Cover for the wet scrubbing roller of a floor cleaning robot; it keeps spray off the machine. The datum is the underside of the carrying frame, above the middle of the roller; x runs along the roller.

- Roller: 70 mm diameter, 282 mm long, axis 45 mm below the datum. It is fitted from below by hand.
- Floor: 80 mm below.
- Frame: end plates with inner faces at x = ±143 and a 3 mm inside bend. M4 threads at x = -105 and 40, y = ±30.
- Other M4 screw tips may stand out of the frame at (-125, ±15), (±58, -31) and (±82, -31).
- A water pipe of 8 mm runs along x at y = 30, 11 mm down. It goes in endways after the hood is screwed on.
- A rubber lip lies against the cover at y = 42.5, on four M3 studs at x = ±40 and ±120, 58 mm down.
- Constant water and detergent.
- 1,500 a year.

Since it is always wet, the hood is 1.5 mm stainless steel 304, laser-cut and bent into a channel. Two bends need no tool of their own at 1,500 a year.

It is 85 mm wide outside, which brings one leg to the lip's plane and leaves 6 mm beside the roller. The legs end 15 mm above the floor. The length is 279 mm: each end stops 0.5 mm short of the frame's inside bend, so the top lies flat on the frame.

Four 4.5 mm holes take the fixing screws. Six holes of 6.5 mm give room to the other screws' tips, which would otherwise hold the hood off its seat. The lip's studs are pressed into four holes in one leg. They are of precipitation-hardened stainless steel, since ordinary stainless studs are no harder than the sheet and don't grip in it. Their holes are 3.0 mm, +0.08 and -0, as an M3 clinch stud needs; a hole of 2.96 mm would be 0.04 mm too tight.

A hand reaches past the lower edges at every roller change, and the end edges of the legs and their four lower corners can cut it too. So the sheet's whole outline is broken by 0.3 mm on both faces, and these corners are rounded to a radius of 3 mm. The piece is too long for the tumbler and is brushed.

CAD program (CadQuery, mm):

```python
"""Wash hood. z = 0 is the floor under the middle of the roller; the brief's datum, the frame's underside, is at z = 80."""

import cadquery as cq

EDGE_BREAK = 0.3  # brushed onto the open cut edges of long sheet pieces
LEG_CORNER = 3  # radius of the legs' lower corners, where a hand passes
PLATE = 3
SKIN = 1.5
CLEAR = {3: 3.4, 4: 4.5, 5: 5.5, 6: 6.6, 8: 8.5, 10: 10.5}  # clearance holes, ISO 273
STUD_HOLE = {3: 3.0, 4: 4.0}  # for self-clinching studs, +0.08 and -0
SIDES = (1, -1)
WASH_Y = 55
YOKE_X, YOKE_HALF_Y, YOKE_Z, HOOD_EDGE = 146, 42.5, 80, 15
MOTOR_FOOT_SCREWS = [(-125, -15), (-125, 15)]
HOOD_SCREWS = [(x, y) for x in (-105, 40) for y in (-30, 30)]
LIP_STUDS = (-120, -40, 40, 120)
LIP_Z = 22
CARRIER_X = 70
CARRIER_HOLES = 12
CARRIER_Y = (86, 136)

CARRIER_SCREWS = [(side * CARRIER_X + k * CARRIER_HOLES, CARRIER_Y[0]) for side in SIDES for k in SIDES]


def block(inset, radius):
    """The hood's envelope, inset at the sides and top, with its upper long edges rounded."""
    return (
        cq.Workplane("XY", origin=(0, 0, HOOD_EDGE))
        .box(
            2 * (YOKE_X - 2 * PLATE - 0.5),
            2 * (YOKE_HALF_Y - inset),
            YOKE_Z - HOOD_EDGE - inset,
            centered=(True, True, False),
        )
        .edges("|X and >Z")
        .fillet(radius)
    )


top = cq.Workplane("XY", origin=(0, 0, YOKE_Z))
lip = cq.Workplane("XZ", origin=(0, YOKE_HALF_Y, 0))

cover = (
    block(0, 2 * SKIN)
    .cut(block(SKIN, SKIN))
    .copyWorkplane(top)
    .pushPoints(HOOD_SCREWS)
    .hole(CLEAR[4], SKIN)
    .copyWorkplane(top)
    .pushPoints(MOTOR_FOOT_SCREWS + [(-u, WASH_Y - v) for u, v in CARRIER_SCREWS])
    .hole(6.5, SKIN)  # room for screw tips
    .copyWorkplane(lip)
    .pushPoints([(x, LIP_Z) for x in LIP_STUDS])
    .circle(STUD_HOLE[3] / 2)
    .cutBlind(SKIN)
)

cover = cover.edges("|Y and <Z").fillet(LEG_CORNER)
cover = cover.edges("|X and <Z").chamfer(EDGE_BREAK)  # from the lower edges it runs on round the corners, ends and bends

result = cover
```
